Inside a rehabilitation harness belt sit three metal clamp plates, one at the back and one at each hip. The patient must never feel them. Your part lies between them and the body. Datum: the clamps' middle height, in mm.

The clamps are 44 long and 36 high, and flush in a 3 mm foam lining that hook tape grips. Inside the lining the space is 356 wide, and the hip clamps' middles are 112 ahead of the back. The belt's lower edge is at -45. Its upper edge rises from 40 at the front corners to 95 at the back and carries a 7.5 wide edge tape that must stay free.

Hips 320 to 380 broad must fit; the belt's sides move 18 in or 37 out. The patient leans back with up to 500 N. It is taken out and washed between patients. 100 a year.

Bare clamp edges would press on hip bones and spine, so one soft layer runs over all three without a break. I use fabric-faced foam: it washes, holds on hook tape and is cut flat from sheet. Plain foam would have nothing to hold it to the lining, so hook tape 20 mm high is sewn along both edges of its outer face, where it clears the clamps by 6 mm or more. The tape takes 1.5 mm of room at each side, which the belt's travel makes up.

Thickness trades comfort against room. With 12 mm of foam and 1.5 mm of tape at each side, 329 mm is left between the hips, and 293 to 403 over the belt's travel, which covers the range asked.

The pad is about 575 mm long. It begins 45 mm ahead of each hip clamp's middle, 23 mm past the metal, and runs round the back. Further forward there is nothing hard to cover.

The lower edge follows the belt. The upper edge stays 8.5 mm or more below the belt's, which leaves the edge tape free with at least 1 mm to spare. At the back the pad is about 130 mm high. Spread over the flat of the back, 500 N is some 18 kPa. It has no holes, so no screw head shows through. Under those 18 kPa soft cushion foam, which gives 40% at about 4 kPa, would go nearly flat. The sheet is therefore closed-cell foam that takes 35 kPa or more at 25%, and so gives less than 3 mm of its 12.

CAD program (CadQuery, mm):

```python
"""Belt pad. Covers lining, clamps and screw heads, so that no metal bears on hips or spine.
Heights count from the floor: the clamps' middle is at z = 1188. y runs to the rear."""

import math
import cadquery as cq

HIP_X = 192
BELT_BRACKET = (40, 5)
BELT_CLAMP = (44, 36, 3)
BELT_T = 4
BELT_Y = (-283, -28)
BELT_Z = (1143, 1228, 1283)
WEBBING = (50, 2)
BELT_X = HIP_X - BELT_BRACKET[1] - WEBBING[1] - BELT_T / 2
BINDING = (7.5, 1, 23)
BELT_PAD_T = 12  # closed-cell foam that takes 35 kPa or more at 25%
HOOK_TAPE = (20, 1.5)  # height and thickness of the two strips that hold the pad to the lining
BELT_PAD_Y = -190


def mirrored(half):
    """Corners of an outline that is symmetric about x = 0."""
    return half + [(-p[0], *p[1:]) for p in half[::-1]]


def bent(path, t, z0):
    """A strip of thickness t along a middle line of corners (x, y, inner radius, top) that turns left, standing from z0 to each corner's top."""
    points = [cq.Vector(*p[:2]) for p in path]
    tops = [p[3] for p in path]
    strip, start = cq.Workplane(), points[0]
    for k in range(1, len(path)):
        way, back = (points[k] - points[k - 1]).normalized(), 0
        if k < len(path) - 1:
            then, r = (points[k + 1] - points[k]).normalized(), path[k][2] + t / 2
            turn = way.getAngle(then)
            back = r * math.tan(turn / 2)
        end, left = points[k] - way * back, cq.Vector(-way.y, way.x)
        length = (end - start).Length
        strip = strip.union(
            cq.Workplane(cq.Plane(start, way, left * -1))
            .polyline([(0, z0), (length, z0), (length, tops[k]), (0, tops[k - 1])])
            .close()
            .extrude(t / 2, both=True)
        )
        if back:
            strip = strip.union(
                cq.Workplane(cq.Plane(end, left, way))
                .polyline([(-t / 2, z0), (t / 2, z0), (t / 2, tops[k]), (-t / 2, tops[k])])
                .close()
                .revolve(math.degrees(turn), (r, 0), (r, 1))
            )
            start = points[k] + then * back
    return strip


def padding(depth, t, inset=0):
    """A layer so deep inside the belt, from one hip round the back to the other, up to the edge tape; inset keeps it off its upper and lower edge."""
    grow = -depth - (BELT_T + t) / 2
    x, rear, cut = BELT_X + grow, BELT_Y[1] + grow, 58 + grow * 0.586
    corner = 50 + grow + (BELT_T - t) / 2
    lower = BINDING[0] + 1 + inset
    path = mirrored([
        (x, BELT_PAD_Y, 0, BELT_Z[1] - lower),
        (x, rear - cut, corner, BELT_Z[2] - 8 - lower),
        (x - cut, rear, corner, BELT_Z[2] - lower),
    ])
    return bent(path, t, BELT_Z[0] + inset)


pad = padding(BELT_CLAMP[2], HOOK_TAPE[1] + BELT_PAD_T)
pad = pad.cut(padding(0, BELT_CLAMP[2] + HOOK_TAPE[1], HOOK_TAPE[0]))  # leaves the hook tape standing along both edges

result = pad
```
